Between a dry motor and the propeller that it turns in a pool, this part keeps out water at 2.5 m depth. From the motor's front face, along the shaft: the motor has a 35.8 mm can, a pilot of 13 × 3.5 mm, two M3 threads 25 mm apart and a 3.175 mm shaft; the housing ends flush with that face in a collar whose bore is 40 mm at the mouth, with four pilots for 2.9 mm screws on a 26.8 mm radius, 40 degrees off the line of the M3 threads. Two lip seals, 9.525 mm across and 3.175 mm long, and an O-ring of 42 × 2 mm are to be housed, and a propeller guard is screwed on 12 mm above the face, 30 mm to either side; 60,000 a year, with stall torques of 0.2 N m.

Water can come in at three places: round the shaft, at the collar and past the motor's screws. Each gets its own seal in one moulding of glass-filled polypropylene, which takes up almost no water and so keeps its sizes.

The collar's face is sealed by the O-ring in a groove 1.5 mm deep, squeezed 25 %. At 25 kPa the water presses on about 1,500 mm² with 38 N, inward, which helps the seal. A spigot, 39.7 mm across at its root and 39.5 mm at its tip, centres the cap in the collar.

The shaft passes a hub 14.5 mm across, whose seat of about 9.3 mm holds both lip seals one behind the other, with a lead-in at the mouth.

The motor hangs on two M3 screws through a 3.5 mm plate. Plastic would creep under their heads, so steel bushes are moulded in and the screws clamp metal, each with a bonded seal under its head. That seal is 7.5 mm across, no wider than the bush, and polypropylene does not bond to steel: alone, it would let water creep in round the bush's outside. So an EPDM O-ring of 7 × 1 mm is pushed in round each bush's outer end, into a pocket 9 mm across and 1.1 mm deep. Stretched over the bush, its cord is 0.97 mm thick, and the gap of 0.75 mm squeezes it 23 %. The bushes are ordered smooth outside, since a knurl would leak under the ring; the plastic in their 6.3 mm waist, below the pocket, holds them. The motor's pilot sits in a 13.1 mm bore. Two posts rise to 12 mm for the guard.

The part in CadQuery (millimetres):

```python
"""Motor cap. The motor's face lies on z = 0, the water above."""

from math import cos, radians, sin, tan
import cadquery as cq

PILOT_D, CLEAR_D, BOSS_D = 2.3, 3.2, 6.6  # for 2.9 thread-forming screws
CAP_T = 3.5
CAP_BORE = 39.7
CAP_SCREWS = [(sx * 26.8 * cos(radians(40)), sy * 26.8 * sin(radians(40))) for sx in (1, -1) for sy in (1, -1)]
MOTOR_D = 35.8
MOTOR_SCREW_X = 12.5
SEAL_H = 3.175
SEAL_SEAT = 9.3
SEAL_Z = 5
BUSH_D, BUSH_WAIST = 7.5, (6.3, 1.2)  # moulded in, so that the motor screws clamp metal only
BUSH_POCKET = (9, 1.1)  # across and deep, for an O-ring 7 x 1 round each bush; its floor stays above the waist
GUARD_X = 30
GUARD_Z = 12


def posts(places, root, tip, d, draft=0.6):
    """Drafted round bosses or pockets, d across at the tip."""
    wide = d / 2 + abs(tip - root) * tan(radians(draft))
    low, high = (wide, d / 2) if tip > root else (d / 2, wide)
    cone = cq.Solid.makeCone(low, high, abs(tip - root))
    return (
        cq.Workplane("XY", origin=(0, 0, min(root, tip)))
        .pushPoints(places)
        .eachpoint(lambda loc: cone.moved(loc), useLocalCoordinates=True)
    )


def holes(places, z0, z1, d):
    return cq.Workplane("XY", origin=(0, 0, z0)).pushPoints(places).circle(d / 2).extrude(z1 - z0)


def pilots(places, mouth, floor):
    """Blind, drafted holes for thread-forming screws."""
    return posts(places, mouth, floor, PILOT_D - 0.1)


def make_bush(bore=CLEAR_D):
    low, high = (CAP_T - BUSH_WAIST[1]) / 2, (CAP_T + BUSH_WAIST[1]) / 2
    return (
        cq.Workplane("XZ")
        .polyline([
            (bore / 2, 0), (BUSH_D / 2, 0), (BUSH_D / 2, low), (BUSH_WAIST[0] / 2, low),
            (BUSH_WAIST[0] / 2, high), (BUSH_D / 2, high), (BUSH_D / 2, CAP_T), (bore / 2, CAP_T),
        ])
        .close()
        .revolve(360, (0, 0, 0), (0, 1, 0))
    )


guard = [(GUARD_X, 0), (-GUARD_X, 0)]
motor_screws = [(MOTOR_SCREW_X, 0), (-MOTOR_SCREW_X, 0)]

outline = (
    cq.Workplane("XY")
    .circle(25.3)
    .extrude(CAP_T)
    .union(holes(CAP_SCREWS, 0, CAP_T, 2 * 3.7))
    .union(cq.Workplane("XY").slot2D(2 * GUARD_X + 8, 8).extrude(CAP_T))
)
cap = outline.faces("<Z").wires().toPending().extrude(CAP_T, combine=False, taper=2)
cap = (
    cap.union(posts([(0, 0)], 0, -4, CAP_BORE - 0.2, 1.5))  # spigot
    .cut(posts([(0, 0)], -5, 0, MOTOR_D + 0.5, 1))
    .union(posts([(0, 0)], CAP_T - 1, SEAL_Z + 2 * SEAL_H + 0.4, 14.5, 3))
    .union(posts(guard, CAP_T - 1, GUARD_Z, BOSS_D))
    .cut(cq.Workplane("XY").circle(23.35).circle(20.65).extrude(1.5))  # groove for an O-ring 42 x 2
    .cut(holes([(0, 0)], -1, 3.7, 13.1))  # the motor's pilot
    .cut(holes([(0, 0)], 0, SEAL_Z + 1, 4.5))
    .cut(posts([(0, 0)], SEAL_Z + 8, SEAL_Z, SEAL_SEAT - 0.06, 0.5))
    .cut(posts([(0, 0)], SEAL_Z + 2 * SEAL_H + 0.5, SEAL_Z + 2 * SEAL_H - 0.2, SEAL_SEAT - 0.1, 30))  # lead-in
    .cut(holes(CAP_SCREWS, -1, CAP_T + 1, CLEAR_D))
)
for x, y in motor_screws:
    cap = cap.cut(make_bush(0).translate((x, y, 0)))
cap = (
    cap.cut(posts(motor_screws, CAP_T + 1, CAP_T - BUSH_POCKET[1], BUSH_POCKET[0]))
    .cut(pilots(guard, GUARD_Z + 1, 2.5))
)

result = cap
```
